A soft bumper runs right round the foot of our delivery robot and must pass any touch on to a switch cord. The base's outline is 490 by 544 mm, with crowned sides and round corners; "inside" below means inward from it, heights are above the floor.

The skirt ends at 36. Beneath it a rib, 2.5 thick, runs all round from 36 down to 27.5, its outer face 4.5 inside. The cord, 5 mm thick, lies against that face at height 31.8 and closes at 15 N after 1 mm. Its lead leaves at the front, 30 right of centre, through an 8 mm gap in the rib.

Ten skirt screws hold 6 mm sleeves, whose 12 mm flanges stand 2 mm under the skirt. From the centre they stand at (±221, ±102), (±196, ±213) and (0, ±250).

The bumper should stand proud of the outline, more at front and rear, where the robot drives into things. Stay at least 25 above the floor. Wet floors, daily knocks. 2,000 a year.

EPDM stands water and cleaning agents and stays elastic, and as a compression moulding the strip is one closed ring without a joint. It is peeled off the core that forms its chamber.

The section is a hollow channel that hooks under and behind the skirt's rib, with walls of 1.5 mm there. The chamber holds the cord against the rib with a squeeze of 0.15 mm, so a touch presses the cord at once. A slit in the top lets the rib in.

Outside, the strip stands 2 mm beyond the outline at the sides and 6 at front and rear, which makes it 494 by 556 mm. Its underside is at 26 mm, with a bevelled outer edge.

Ten ears, 16 mm wide, reach in under the skirt's screws. They are 2.3 mm thick in a gap of 2, so the screws' sleeves clamp them by a set 0.3 mm. A notch lets the cord's lead out.

The part in CadQuery (millimetres):

```python
"""Bumper strip. The origin is on the floor under the base's centre; the front faces -y, so the robot's right is -x."""

import math
import cadquery as cq

DRAFT = math.tan(math.radians(1))
BASE_W, BASE_L, CORNER_R = 490, 544, 98
END_CROWN, SIDE_CROWN = 750, 2500  # radii of the base's ends and sides, seen from above
STRIP_Z = 26
SKIRT_Z = 36
STRIP_PROUD, STRIP_NOSE = 2, 4  # the bumper stands so far beyond the outline, and so much further at both ends
SQUEEZE = 0.3
SKIRT_SCREWS = [(x * sx, y * sy) for x, y in ((221, 102), (196, 213)) for sx in (-1, 1) for sy in (-1, 1)] + [(0, -250), (0, 250)]
SKIRT_SLEEVE_D = 6
STRIP_EAR_W = 16
STRIP_EAR_T = 2
STRIP_T, STRIP_LIP, BACKING_INSET, BACKING_T = 1.5, 2.5, 4.5, 2.5  # the bumper is a hollow channel that hooks round a rib under the skirt
CORD_D = 5
CORD_Z = 31.8
CORD_X = -30
CORD_GAP = 8


def corner(inset, half_l):
    """Start, middle and end of the outline's round corner between a side and the front, so far in."""
    side, end = cq.Vector(BASE_W / 2 - SIDE_CROWN, 0), cq.Vector(0, END_CROWN - half_l)
    to_side, to_end, apart = SIDE_CROWN - CORNER_R, END_CROWN - CORNER_R, (end - side).Length
    along, way = (to_side**2 - to_end**2 + apart**2) / (2 * apart), (end - side).normalized()
    centre = side + way * along + cq.Vector(way.y, -way.x) * math.sqrt(to_side**2 - along**2)
    a, b = (centre - side).normalized(), (centre - end).normalized()
    points = [centre + n * (CORNER_R - inset) for n in (a, (a + b).normalized(), b)]
    return [(p.x, p.y) for p in points]


def plan(z, inset, half_l=BASE_L / 2):
    """The whole outline: crowned ends and sides, round corners."""
    turn = corner(inset, half_l)
    half = [*turn, (0, inset - half_l), *((-x, y) for x, y in turn[::-1]), (inset - BASE_W / 2, 0)]
    points = [(sign * x, sign * y) for sign in (1, -1) for x, y in half]
    outline = cq.Workplane("XY", origin=(0, 0, z)).moveTo(*points[0])
    for k in range(0, 16, 2):
        outline = outline.threePointArc(points[k + 1], points[(k + 2) % 16])
    return outline.close().val()


def ring(rows, half_l=BASE_L / 2):
    """A body on that outline, straight from row to row of (height, inset)."""
    return cq.Workplane(obj=cq.Solid.makeLoft([plan(*row, half_l) for row in rows], True))


def inside_backing(inset, low=STRIP_Z):
    """All that lies within the bumper's rib, so far in from it."""
    face = BACKING_INSET + BACKING_T + inset
    return ring([(z, face + (z - CORD_Z) * DRAFT) for z in (low, SKIRT_Z + 2)])


def cord_notch(start, end, lean=0.2):
    """The switch cord's lead passes rib and bumper here."""
    wide, narrow = [
        cq.Sketch().rect(CORD_GAP + 2 * grow, 12 + 2 * grow).vertices().fillet(1 + grow)
        for grow in (lean, 0)
    ]
    return (
        cq.Workplane("XY", origin=(CORD_X, BACKING_INSET + 5 - BASE_L / 2, start))
        .placeSketch(wide, narrow.moved(cq.Location((0, 0, end - start))))
        .loft(ruled=True)
    )


def strip_hollow():
    """The chamber for the switch cord, and the slit above it for the skirt's rib."""
    floor, front, top = STRIP_Z + STRIP_T, BACKING_INSET - CORD_D + SQUEEZE / 2, SKIRT_Z - STRIP_T
    return (
        ring([(floor, front + 2.2), (floor + 2.2, front), (top, front)])
        .union(ring([(top - 1, STRIP_LIP), (SKIRT_Z + 1, STRIP_LIP - 0.2)]))
        .cut(inside_backing(0))
    )


side, end = BASE_W / 2 - CORNER_R, BASE_L / 2 - CORNER_R
ears = cq.Workplane("XY", origin=(0, 0, SKIRT_Z))
for x, y in SKIRT_SCREWS:
    out = math.atan2(y - max(-end, min(y, end)), x - max(-side, min(x, side)))
    ears = ears.moveTo(x + STRIP_EAR_W * math.cos(out), y + STRIP_EAR_W * math.sin(out)).slot2D(
        3 * STRIP_EAR_W, STRIP_EAR_W, math.degrees(out)
    )
ears = (
    ears.pushPoints(SKIRT_SCREWS)
    .circle(SKIRT_SLEEVE_D / 2)
    .extrude(-STRIP_EAR_T - SQUEEZE)
    .intersect(inside_backing(STRIP_T / 2))
)

strip = (
    ring([(STRIP_Z, 3 - STRIP_PROUD), (STRIP_Z + 3, -STRIP_PROUD), (SKIRT_Z, -STRIP_PROUD)], BASE_L / 2 + STRIP_NOSE)
    .cut(inside_backing(STRIP_T, STRIP_Z - 1))
    .cut(strip_hollow())
    .cut(cord_notch(SKIRT_Z + 1, CORD_Z - 2))
    .union(ears)
)

result = strip
```
